- Core of a large push button: guides its stem and holds the parts round it. One a year.
- Heights from the lid, radii from the axis, angles from the rear.
- Seat: recess 90.4 mm across, floor at 2 with a 70 mm opening in its middle, and a 5 mm round key at 157.5°. M3 screws at radius 40; 0, 110 and 250°.
- Stem: 9.95 mm, in two plain bushes, 12 mm outside, 7 long with the flange, which is 18 across and 1 thick. The button's hub comes down to 52.
- A press of 13 N, 40 mm off the axis, mustn't jam.
- Four springs, 5.5 mm inside, radius 41, at 45° and every 90°, base at 5.
- Light ring 66/52 mm, 1.6 thick, at 14; it runs warm.
- Light beam across at 16, 3.4 mm in front of the axis; two sensors 10 × 8 × 8 mm.
- Click leaf, 7 mm wide, behind the stem: foot at 9, nose at 35.
- Wires leave 26.5 mm in front, through 10 × 12 mm.

Jamming decides the main shape. A 20 mm square sleeve runs from the floor up to 50, as tall as the hub allows, and puts the bushes' middles 43 mm apart. The stem then locks only if friction exceeds 43/(2 × 40) = 0.54, and greased plastic is far below that.

Both bushes must line up, so one 12 mm bore is reamed right through after printing. A 48 mm plinth stiffens the sleeve's root.

With so many seats to place round one axis, I print them all in one piece, standing on its disc. The ring's warmth rules out PLA, so it is PETG.

The springs stand on 4.8 mm posts. The ring lies in a rebate on four seats, two of them with a screw boss. Low fences place the sensors, and a 2 mm square channel through the sleeve trims the beam. A slot at the rear takes the leaf. The wire opening passes through disc and plinth, and a notch in the rim fits the key.

The model, in CadQuery:

```python
"""Carrier."""

import math

import cadquery as cq

CLEAR_M3 = 3.4
MOUNT_PILOT_D = 2.1
LEAD_IN = 0.8
COLLAR_FLOOR = 2
DIAGONAL = 45
SLIDE_PLAY = 0.3
SEAT_PLAY = 0.2
CARRIER_D, CARRIER_TOP, PLINTH_D, PLINTH_TOP = 90, 5, 48, 10
KEY_D, KEY_ANGLE = 5, 157.5  # clocks the carrier in its recess
BOLT_R, PILLAR_ANGLES = 40, (110, 250)  # three screws, unevenly spaced, so that the carrier fits one way only
BOLTS = [(BOLT_R * math.cos(math.radians(a)), BOLT_R * math.sin(math.radians(a))) for a in (*PILLAR_ANGLES, 0)]
PILOT_D, PILOT_DEEP = 1.9, 6  # for 2.2 tapping screws
RING_PILOT_D, RING_PILOT_DEEP = 2.5, 10  # for 2.9 tapping screws
SPRINGS, SPRING_R = 4, 41
POST_D = 4.8
POST_H = 11
BUSH_OD = 12
SLEEVE, SLEEVE_TOP = 20, 50
BEAM_X = 3.4
BEAM_Z = 16
APERTURE = 2
LEAF_X = BUSH_OD / 2
LEAF_WIDE = 7
LEAF_BOTTOM = PLINTH_TOP - 1
LEAF_FOOT = (15.5, 3)
LEAF_SCREWS, LEAF_SLOT_TOP = (13, 18.5), 39
SENSOR = (10, 8, 8)
SENSOR_Y = 16.5
SENSOR_TAB = 7
SENSOR_SCREW_X = 8.5
SENSOR_Z, SENSOR_FENCE = BEAM_Z - SENSOR[2] / 2, 1
SENSOR_SEATS = [(-BEAM_X, SENSOR_Y, 1), (-BEAM_X, -SENSOR_Y, -1)]  # x, y, side of the screw tab
RING_OD = 66
RING_ID = 52
RING_Z = 14
RING_SEATS, RING_SEAT_WIDE, RING_SEAT_R = 4, 6.5, (24.5, 34.6)
RING_SCREWS = (22.4, -DIAGONAL, 360, 2)  # radius, start angle, sweep, count
WIRE_SLOT, WIRE_SLOT_X = (10, 12), -26.5  # passes the button's plug end first
PCB_T = 1.6


def level(z):
    return cq.Workplane("XY", origin=(0, 0, z))


def wire_slot():
    return level(0).center(WIRE_SLOT_X, 0).rect(*WIRE_SLOT).extrude(PLINTH_TOP).edges("|Z").fillet(2)


def sensor_blocks(margin, bottom, top):
    """The beam sensors' housings and screw tabs, with a margin round them."""
    tab = SENSOR_TAB + 2 * margin
    housings = (
        level(bottom)
        .pushPoints([(x, y) for x, y, _ in SENSOR_SEATS])
        .rect(SENSOR[0] + 2 * margin, SENSOR[1] + 2 * margin)
        .extrude(top - bottom)
    )
    tabs = (
        level(bottom)
        .pushPoints([(x + side * SENSOR_SCREW_X / 2, y) for x, y, side in SENSOR_SEATS])
        .slot2D(SENSOR_SCREW_X + tab, tab)
        .extrude(top - bottom)
    )
    return housings.union(tabs)


# Guide sleeve, spring posts, ring seats and sensor seats in one print
carrier = (
    level(COLLAR_FLOOR)
    .circle(CARRIER_D / 2)
    .extrude(CARRIER_TOP - COLLAR_FLOOR)
    .edges("<Z")
    .chamfer(LEAD_IN / 2)
)
carrier = carrier.cut(
    level(0)
    .polarArray(CARRIER_D / 2 + SEAT_PLAY, KEY_ANGLE, 360, 1)
    .circle(KEY_D / 2 + SEAT_PLAY)
    .extrude(CARRIER_TOP)
)

deck = level(CARRIER_TOP)
sleeve = deck.rect(SLEEVE, SLEEVE).extrude(SLEEVE_TOP - CARRIER_TOP).edges("|Z").fillet(2)
plinth = deck.circle(PLINTH_D / 2).extrude(PLINTH_TOP - CARRIER_TOP)  # keeps the sleeve upright under an edge press
posts = (
    level(CARRIER_TOP)
    .polarArray(SPRING_R, DIAGONAL, 360, SPRINGS)
    .circle(POST_D / 2)
    .extrude(POST_H)
    .edges(">Z")
    .chamfer(LEAD_IN)
)
carrier = carrier.union(sleeve).union(plinth).union(posts)

# ring seats, two of them with a screw boss
ring_seats = (
    level(CARRIER_TOP)
    .polarArray(sum(RING_SEAT_R) / 2, DIAGONAL, 360, RING_SEATS)
    .rect(RING_SEAT_R[1] - RING_SEAT_R[0], RING_SEAT_WIDE)
    .extrude(RING_Z + PCB_T - CARRIER_TOP)
)
ring_bosses = (
    level(CARRIER_TOP)
    .polarArray(*RING_SCREWS)
    .rect(RING_SEAT_WIDE, RING_SEAT_WIDE)
    .extrude(RING_Z + PCB_T - CARRIER_TOP)
)
# the ring's rebate
rebate = level(RING_Z).circle(RING_OD / 2 + SEAT_PLAY).circle(RING_ID / 2 - SEAT_PLAY).extrude(PCB_T)
carrier = carrier.union(ring_seats).union(ring_bosses).cut(rebate)

carrier = carrier.union(
    sensor_blocks(SENSOR_Y - SENSOR[1] / 2 - SLEEVE / 2, CARRIER_TOP, SENSOR_Z + SENSOR_FENCE)
).cut(sensor_blocks(SEAT_PLAY, SENSOR_Z, SENSOR_Z + SENSOR_FENCE))

# one bore, reamed H7, seats both bushes in line
bore = (
    cq.Workplane("XZ")
    .polyline(
        [
            (0, COLLAR_FLOOR),
            (BUSH_OD / 2 + LEAD_IN / 2, COLLAR_FLOOR),
            (BUSH_OD / 2, COLLAR_FLOOR + LEAD_IN / 2),
            (BUSH_OD / 2, SLEEVE_TOP - LEAD_IN / 2),
            (BUSH_OD / 2 + LEAD_IN / 2, SLEEVE_TOP),
            (0, SLEEVE_TOP),
        ]
    )
    .close()
    .revolve(360, (0, 0), (0, 1))
)
# the leaf's slot, and the pocket for its foot
leaf_slot = level(LEAF_BOTTOM).box(
    LEAF_X + LEAF_FOOT[0] + SEAT_PLAY,
    LEAF_WIDE + 2 * SLIDE_PLAY,
    LEAF_SLOT_TOP - LEAF_BOTTOM,
    centered=(False, True, False),
)
beam = cq.Workplane("XY").box(APERTURE, SLEEVE, APERTURE).translate((-BEAM_X, 0, BEAM_Z))
carrier = carrier.cut(bore).cut(leaf_slot).cut(beam).cut(wire_slot())

carrier = carrier.copyWorkplane(level(CARRIER_TOP)).pushPoints(BOLTS).hole(CLEAR_M3, CARRIER_TOP)
carrier = (
    carrier.copyWorkplane(level(RING_Z + PCB_T))
    .polarArray(*RING_SCREWS)
    .hole(RING_PILOT_D, RING_PILOT_DEEP)
)
carrier = (
    carrier.copyWorkplane(level(SENSOR_Z))
    .pushPoints([(x + side * SENSOR_SCREW_X, y) for x, y, side in SENSOR_SEATS])
    .hole(PILOT_D, PILOT_DEEP)
)
carrier = (
    carrier.copyWorkplane(level(LEAF_BOTTOM))
    .pushPoints([(x, 0) for x in LEAF_SCREWS])
    .hole(MOUNT_PILOT_D, PILOT_DEEP)
)

result = carrier
```
